This plate carries a pool cleaner's left wheels on its chassis, under water; 60,000 a year. From the front axle on the mounting face (x forward, z up, mm), the chassis has 8.6 mm screw bosses at (14, 39.7), (−45, −20.3) and (−47, 17.7), 14 high, and (−286, −30.3), 5 high, and like pegs, 17.5 high, at (−238, −42.3) and (−238, −0.3); the front wheel's keyed bush needs a 25 mm journal from 20.0 to 52.8 outboard, the rear wheel one from 22.2 to 48.8 at (−317.4, −30.1), each ending in a disc with a central 4.2 mm screw and a 3 mm peg 7.2 off centre. The brush slides in from 61° below forward to 38 mm from the axle, where its 28 mm bearing holder is screwed 24 mm to either side; a jam puts 460 N on the front journal at 35, and the wheels' inner faces lie at 22.5.

The plate must turn wheel loads into chassis loads within 22.5 mm, so I make it 20.5 mm deep with 3 mm walls, injection moulded in ABS.

Round the front axle it is a dish open toward the wheel, with eight radial ribs bracing the journal. Behind that it is a box open toward the chassis. Five slots near the rear let the box flood and drain.

Both journals are cored. At the front, 460 N acting 15 mm from the root gives 6,900 N mm on about 880 mm³, or 8 MPa. The root is rounded to 0.8 mm, and a small lug beside it keys the bush.

The first boss sits in a close socket and locates the plate; the second sits in a slot that points at the first and stops rotation. The other screws have play, so moulding shrinkage can't force them. The pegs' slotted sockets support the rear wheel. The brush's slot is open at the edge, so the brush goes in sideways.

The model, in CadQuery:

```python
"""Left side plate, with X forward, Y down and Z outward from the mounting face.

The origin lies 72.3 mm below the front axle, which is thus at (0, -72.3); before the mirroring at the end, Y points up.
"""

import math
import cadquery as cq

RIGHT, LEFT = -1, 1
SIDES = (RIGHT, LEFT)
FAR = 400  # beyond every face of the cleaner
DRAFT = 1
RIB_DRAFT = 0.6
WALL = 2.5
CORNER_R, ROOT_R = 1.5, 0.8  # inside corners between walls, and at the roots of ribs and bosses
PILOT = 3.4
CLEAR = 4.6
BOSS_D = 8.6
WELL_D = 9.6  # room for a screw's head
PITCH, TRACK_TEETH, FRONT_TEETH, REAR_TEETH = 10.5, 92, 40, 22
BAND = 3
TREAD_H = 4
FRONT_R, REAR_R = (n * PITCH / math.tau for n in (FRONT_TEETH, REAR_TEETH))  # to the middle of the band
RUNS = TRACK_TEETH * PITCH - math.pi * (FRONT_R + REAR_R)
SPAN = (RUNS + math.sqrt(RUNS**2 - 8 * (FRONT_R - REAR_R) ** 2)) / 4  # axle to axle
SLOPE = math.degrees(math.asin((FRONT_R - REAR_R) / SPAN))
FRONT_AXLE = (0, FRONT_R + BAND / 2 + TREAD_H)
REAR_AXLE = (-SPAN * math.cos(math.radians(SLOPE)), REAR_R + BAND / 2 + TREAD_H)
WHEEL_Y = 154
FRONT_HUB = 30
REAR_HUB = 26
STUB_D, BUSH_D, SEAT = 25, 30, 0.1  # SEAT: play of a piece on its pilot
BUSH_FLANGE, BUSH_T, END_PLAY = 38, 2.2, 0.3
LUG_W = 4
PEG_D = 3
PEG_AT = 7.2
MODULE = 2
PINION_TEETH = 12
RING_TEETH = 50
CENTRES = MODULE * (RING_TEETH - PINION_TEETH) / 2
BRUSH_ANGLE = -61
BRUSH = (CENTRES * math.cos(math.radians(BRUSH_ANGLE)), FRONT_AXLE[1] + CENTRES * math.sin(math.radians(BRUSH_ANGLE)))
HOLDER_D = 28
HOLDER_EARS = 24
EAR_Z = 14
PLATE_Y, PLATE_H, PLATE_WALL, CHEEK_R, TAIL_R = 131.5, 20.5, 3, 64, 33
VENT_X, VENT_Z, VENTS, VENT_PITCH, VENT_L, VENT_W = -262, 48, 5, 10, 24, 4
PLATE_SCREWS, PLATE_PILOTS = {(14, 112): 14, (-45, 52): 14, (-47, 90): 14, (-286, 42): 5}, 2  # place and boss height, all behind the wheels; the first locates the plate, and the second clocks it in a slot
PLATE_SLOT = 0.8  # the play of the other screws, and of the pegs, toward the first
PLATE_PEGS, PEG_PLAY = [(-238, 30), (-238, 72)], 0.5  # in blind sockets; they take the rear wheel's load
CHEEK_RIBS, CHEEK_RIB_T, CHEEK_RIB_H = (2, 36, 70.5, 100, 130, 159.5, 204, 238), 2.5, 19  # from the front stub to the rim, behind the wheel


def lean(length, angle=RIB_DRAFT):
    """How far a drafted face leans in over a length."""
    return abs(length) * math.tan(math.radians(angle))


def turned(*outline):
    """A solid of revolution about Z from its (radius, height) outline."""
    return cq.Workplane("XZ").polyline(outline).close().revolve(360, (0, 0), (0, 1))


def post(x, y, z0, z1, d, draft=RIB_DRAFT):
    """A round post or hole, d across at z0, that narrows toward z1."""
    return turned((0, z0), (d / 2, z0), (d / 2 - lean(z1 - z0, draft), z1), (0, z1)).translate((x, y, 0))


def hole(x, y, z0, z1, d):
    """A plain upright pin hole."""
    return post(x, y, z0, z1, d, 0)


def pilot(x, y, z0, z1, d):
    """The drafted hole of a thread-forming screw, with its mouth at z0 and d across at half its depth."""
    return post(x, y, z0, z1, d + lean(z1 - z0))


def block(x0, x1, y0, y1, z0, z1, draft=0):
    """A block that has its sizes at z0 and narrows toward z1."""
    return (
        cq.Workplane("XY", origin=((x0 + x1) / 2, (y0 + y1) / 2, z0))
        .rect(x1 - x0, y1 - y0)
        .extrude(z1 - z0, taper=draft)
    )


def coring(room, r, *bosses):
    """A hollow that is open downward, with the bosses that hang in it; its roof's corners are rounded to r."""
    for boss in bosses:
        room = room.cut(boss)
    return room.edges(">Z").fillet(r)


def polar(r, angle):
    return r * math.cos(angle), r * math.sin(angle)


def slot_place(body, at, toward):
    """Puts a slot in its place, pointing at a pilot."""
    angle = math.degrees(math.atan2(toward[1] - at[1], toward[0] - at[0]))
    return body.rotate((0, 0, 0), (0, 0, 1), angle).translate((*at, 0))


def slot(d, play, z0, z1, draft=0):
    """A slot along X that is d wide at z0."""
    plane = cq.Workplane("XY", origin=(0, 0, z0))
    outline = plane.slot2D(play + d, d) if play else plane.circle(d / 2)
    return outline.extrude(z1 - z0, taper=draft)


def socket(d, play, depth, lead=0.6):
    """A drafted socket for a boss, with its chamfered mouth on z = 0; with play, it is a slot along X."""
    return slot(d, play, 0, depth, RIB_DRAFT).union(slot(d + 2 * lead, play, 0, 2 * lead, 45))


HOLDER_SCREWS = [(BRUSH[0] + x, BRUSH[1] + z) for x, z in (polar(s * HOLDER_EARS, math.radians(BRUSH_ANGLE + 90)) for s in SIDES)]
PLATE_PILOT = next(iter(PLATE_SCREWS))
TAIL_SCREWS = [at for at in PLATE_SCREWS if at[0] < -CHEEK_R]
FRONT_STUB = (WHEEL_Y - PLATE_Y - END_PLAY - BUSH_T, WHEEL_Y - PLATE_Y + FRONT_HUB + END_PLAY)  # shoulder and end
REAR_STUB = (WHEEL_Y - PLATE_Y - END_PLAY, WHEEL_Y - PLATE_Y + REAR_HUB + END_PLAY)


def plate_outline(inset):
    """Two circles about the axles and their tangents."""
    front, rear = CHEEK_R - inset, TAIL_R - inset
    wrap = math.pi / 2 + math.asin((front - rear) / SPAN)
    (a, b), (c, d) = polar(front, wrap), polar(rear, wrap)
    return (
        cq.Workplane("XY")
        .transformed(offset=(*FRONT_AXLE, 0), rotate=(0, 0, SLOPE))
        .moveTo(a, -b)
        .threePointArc((front, 0), (a, b))
        .lineTo(c - SPAN, d)
        .threePointArc((-SPAN - rear, 0), (c - SPAN, -d))
        .close()
    )


def cheek_root(edge):
    """Picks the inside corners at the cheek's floor, and those between its ribs, bosses and rim."""
    at = edge.Center()
    return (
        math.dist((at.x, at.y), FRONT_AXLE) < CHEEK_R - PLATE_WALL / 2
        and PLATE_WALL - 0.1 < at.z < CHEEK_RIB_H - 1
        and (at.z < PLATE_WALL + 0.1 or edge.geomType() != "LINE")
    )


def side_plate():
    """The right side plate, with X forward, Y up and Z outward."""
    rib = block(BUSH_FLANGE / 2 - 1, CHEEK_R - 1.5, -CHEEK_RIB_T / 2, CHEEK_RIB_T / 2, PLATE_WALL, CHEEK_RIB_H, draft=RIB_DRAFT)

    # all under the plate's face but its cheek, bosses and rib
    clear = block(-FAR, FAR, -FAR, FAR, 0, PLATE_H - PLATE_WALL)
    clear = clear.cut(post(*FRONT_AXLE, PLATE_H, 0, 2 * CHEEK_R + 0.8, DRAFT))
    for x, z in TAIL_SCREWS:
        clear = clear.cut(post(x, z, PLATE_H, 0, WELL_D + 2 * WALL + 0.4))
    for x, z in PLATE_PEGS:
        clear = clear.cut(post(x, z, PLATE_H, 0, BOSS_D + 2 * WALL))
    clear = clear.cut(block(VENT_X - VENT_L / 2 - 6, VENT_X - VENT_L / 2 - 3.8, 0, 100, PLATE_H, 0, draft=RIB_DRAFT))  # a rib behind the vents
    clear = clear.edges(">Z").fillet(ROOT_R)

    hollow = (
        plate_outline(PLATE_WALL)
        .extrude(PLATE_H - PLATE_WALL, taper=DRAFT)
        .edges(">Z")
        .fillet(CORNER_R)
        .intersect(clear)
    )

    plate = plate_outline(0).extrude(PLATE_H, taper=DRAFT)
    plate = plate.cut(post(*FRONT_AXLE, PLATE_H, PLATE_WALL, 2 * (CHEEK_R - PLATE_WALL + 0.3), DRAFT))
    plate = plate.union(post(*FRONT_AXLE, PLATE_WALL, FRONT_STUB[0], BUSH_FLANGE + 1))
    for angle in CHEEK_RIBS:
        plate = plate.union(rib.rotate((0, 0, 0), (0, 0, 1), angle).translate((*FRONT_AXLE, 0)))
    for x, z in PLATE_SCREWS:
        if (x, z) not in TAIL_SCREWS:
            plate = plate.union(post(x, z, PLATE_WALL, CHEEK_RIB_H + 0.5, WELL_D + 2 * WALL))
    plate = plate.edges().filter(cheek_root).fillet(ROOT_R)
    plate = plate.cut(hollow)
    plate = plate.union(block(BUSH_D / 2 + 1.2, BUSH_FLANGE / 2, FRONT_AXLE[1] - LUG_W / 2, FRONT_AXLE[1] + LUG_W / 2, FRONT_STUB[0], FRONT_STUB[0] + BUSH_T - 0.3))
    plate = plate.union(post(*REAR_AXLE, PLATE_H, REAR_STUB[0], STUB_D + 2 * PLATE_WALL))
    plate = plate.cut(coring(post(*FRONT_AXLE, 0, FRONT_STUB[0] - PLATE_WALL, BUSH_FLANGE + 1 - 2 * PLATE_WALL), CORNER_R))

    for (x, z), (shoulder, end) in ((FRONT_AXLE, FRONT_STUB), (REAR_AXLE, REAR_STUB)):
        tip = STUB_D / 2 - lean(end - shoulder)
        stub = turned((0, shoulder), (STUB_D / 2, shoulder), (tip, end - 0.6), (tip - 0.6, end), (0, end))
        plate = plate.union(stub.translate((x, z, 0)))
        plate = (
            plate.edges("%CIRCLE")
            .filter(lambda e: abs(e.Center().z - shoulder) < 0.1 and abs(e.radius() - STUB_D / 2) < 0.01)
            .fillet(ROOT_R)
        )
        plate = plate.cut(coring(post(x, z, shoulder - 6, end - PLATE_WALL, STUB_D - 2 * WALL + 0.2), ROOT_R, post(x, z, end - PLATE_WALL, end - 15, BOSS_D)))
        plate = plate.cut(pilot(x, z, end, end - 15, PILOT))
        plate = plate.cut(hole(x + PEG_AT, z, end - PLATE_WALL, end, PEG_D + 0.2))

    for x, z in HOLDER_SCREWS:
        plate = plate.union(post(x, z, PLATE_WALL, EAR_Z, BOSS_D))
    for x, z in HOLDER_SCREWS:
        plate = plate.cut(pilot(x, z, EAR_Z, 0, PILOT))

    for k, (at, boss) in enumerate(PLATE_SCREWS.items()):  # a socket for the chassis's boss, and over it a well for the screw's head
        play = PLATE_SLOT if k else 0
        seat = socket(BOSS_D + SEAT, play, boss) if k < PLATE_PILOTS else socket(BOSS_D + 1, 0, boss)
        plate = plate.cut(slot_place(seat, at, PLATE_PILOT))
        plate = plate.cut(slot_place(slot(CLEAR, play, boss, boss + WALL), at, PLATE_PILOT))
        plate = plate.cut(post(*at, PLATE_H, boss + WALL, WELL_D, DRAFT))
    for at in PLATE_PEGS:
        plate = plate.cut(slot_place(socket(BOSS_D + PEG_PLAY, PLATE_SLOT, PLATE_H - PLATE_WALL), at, PLATE_PILOT))

    # the brush slides in along this slot
    width = HOLDER_D + 2 * lean(PLATE_H - PLATE_WALL)
    x, z = polar(CENTRES / 2, math.radians(BRUSH_ANGLE))
    plate = plate.cut(
        cq.Workplane("XY", origin=(BRUSH[0] + x, BRUSH[1] + z, PLATE_H))
        .slot2D(CENTRES + width, width, BRUSH_ANGLE)
        .extrude(-PLATE_H, taper=RIB_DRAFT)
    )
    plate = plate.cut(
        cq.Workplane("XY", origin=(VENT_X, VENT_Z, PLATE_H))
        .rarray(1, VENT_PITCH, 1, VENTS)
        .slot2D(VENT_L, VENT_W)
        .extrude(-PLATE_WALL)
    )
    return plate


result = side_plate().mirror("XZ")
```
